A round steel-to-rubber joint damps the pushrod of a car's clutch pedal, and this part is its pedal side, 30,000 a year. Measured forward from its back face, a clevis with a flat base 16 x 9 mm joins it at 0 and pushes with 840 N; a sheet cover of 27 mm bore wraps round it, with a lip of 25 mm opening behind the back face and four dimples that bear forward of 3 mm and reach in to 25.4 mm diameter; and a bonded rubber disc, 24 mm across, covers its front. The rod's sleeve has a 13 x 7 mm tongue that enters the front by 3 mm and needs 1 mm of rubber at its sides and 2 mm under its end, so that it can take a lock nut's torque; the cabin is damp at times.

The clevis has to be welded on and the socket formed without cutting, so I choose C10C, a soft low-carbon steel, cold forged from 16 mm wire with the socket pressed in.

The plate has two diameters. A rim 26.6 mm across and 3 mm thick is what the cover holds: its lip overlaps the back by 0.8 mm, and its dimples land on the front of the rim. Ahead of the rim the plate narrows to 25 mm, which clears the dimples by 0.2 mm, and it runs on to 8 mm total thickness.

The socket is 15 x 9 mm and 5 mm deep: the tongue's 3 mm plus 2 mm of rubber. That leaves a 3 mm floor under the clevis. A 0.5 mm radius on the front edge leaves a 24 mm flat, just the rubber's size. Zinc goes on after welding, with the front masked, because the rubber bonds to bare, primed steel.

CAD program (CadQuery, mm):

```python
"""End plate."""

import cadquery as cq

SLEEVE_FLANGE_D = 25
PLATE_D, PLATE_T, PLATE_RIM_T = 26.6, 8, 3
KEY_W, KEY_T, KEY_R, KEY_ENGAGED = 13, 7, 1, 3  # the sleeve's tongue takes the lock nut's torque into the plate
KEY_LINING, KEY_CUSHION = 1, 2  # rubber beside and under the tongue


def key(play=0):
    """The section of the sleeve's tongue, with play all round."""
    return (
        cq.Sketch()
        .rect(KEY_W + 2 * play, KEY_T + 2 * play)
        .vertices()
        .fillet(KEY_R + play)
    )


plate = (
    cq.Workplane("XY")
    .circle(PLATE_D / 2)
    .extrude(PLATE_RIM_T)
    .faces(">Z")
    .workplane()
    .circle(SLEEVE_FLANGE_D / 2)
    .extrude(PLATE_T - PLATE_RIM_T)
    .faces(">Z")
    .edges()
    .fillet(0.5)
    .faces(">Z")
    .workplane()
    .placeSketch(key(KEY_LINING))
    .cutBlind(-KEY_ENGAGED - KEY_CUSHION)
)

result = plate
```
